Every knee-type joint of our robot has a servo that drives one arm of a fork. I need the free-running disc that supports the other arm at the servo's back; 36 a year.

Datum: the joint axis, on the disc's face toward the fork. The fork's arm is 3 mm thick and has M2.5 clearance holes 11 mm from the axis at −90°, 0° and 90°. It slides on sideways, and its two prongs end at x = −3.5. The disc turns freely, so fitting the fork should also bring the holes into line.

A 6 × 13 × 5 ball bearing sits on the servo, its inner end 5.8 mm in from the datum. The servo's back is 3.6 mm in, with a recess 16.8 mm across down to 6.3 mm. A clamping cap 9.8 mm across must pass through the middle. Radial load is about 80 N.

The bearing's outer ring sets the shape: a 12.99 mm seat, 5 mm deep, behind a 0.8 mm lip. The hub round it is 16 mm across and 5.8 mm deep, so it enters the servo's recess with 0.4 mm all round and 0.5 mm at the floor. The lip's 11.5 mm opening passes the cap.

The flange is 28 mm across and 3.2 mm thick, 0.4 mm off the servo's back, and has three M2.5 threads for the fork.

To line up the holes, a 2 mm raised key stays on the fork side beyond x = −3.6. The arriving prongs meet its straight edge and turn the disc square, with 0.1 mm of play.

It is turned from 6061 bar so that seat and flange run true. The fork's seat is then milled down, leaving the key.

CAD program (build123d, mm):

```python
"""Idler disc."""

import math
from build123d import *

DISC_D, DISC_T = 28, 3.2
DISC_CIRCLE = 22  # the three threads lie on it, to match the fork's holes
BEARING_D = 13
BEARING_W = 5
IDLER_HUB_D = 16
IDLER_LIP, IDLER_LIP_D = 0.8, 11.5
IDLER_SEAT_D = BEARING_D - 0.01
IDLER_KEY, KEY_PLAY = 2, 0.1  # a raised flat, which the fork's prongs turn until the holes line up
LEAD_IN = 0.3
FORK_PRONG = 3.5
UP = (Align.CENTER, Align.CENTER, Align.MIN)


def on_disc(*angles):
    return [(DISC_CIRCLE / 2 * math.cos(math.radians(a)), DISC_CIRCLE / 2 * math.sin(math.radians(a))) for a in angles]


ARM_HOLES = on_disc(-90, 0, 90)

with BuildPart() as disc:
    with Locations((0, 0, -IDLER_KEY)):
        Cylinder(DISC_D / 2, IDLER_KEY + DISC_T, align=UP)
    chamfer(disc.edges().filter_by(GeomType.CIRCLE).sort_by(Axis.Z)[0], LEAD_IN)
    Cylinder(IDLER_HUB_D / 2, IDLER_LIP + BEARING_W, align=UP)
    with Locations((0, 0, IDLER_LIP)):
        Cylinder(IDLER_SEAT_D / 2, BEARING_W, align=UP, mode=Mode.SUBTRACT)  # seat of the 686 bearing
    chamfer(disc.edges().filter_by(GeomType.CIRCLE).group_by(Axis.Z)[-1], LEAD_IN)
    Hole(IDLER_LIP_D / 2)
    with Locations((-FORK_PRONG - KEY_PLAY, 0, 0)):  # the fork's seat; what stays is the key
        Box(DISC_D, 2 * DISC_D, IDLER_KEY, align=(Align.MIN, Align.CENTER, Align.MAX), mode=Mode.SUBTRACT)
    with Locations(*ARM_HOLES):
        Hole(2.5 / 2)

result = disc.part
```
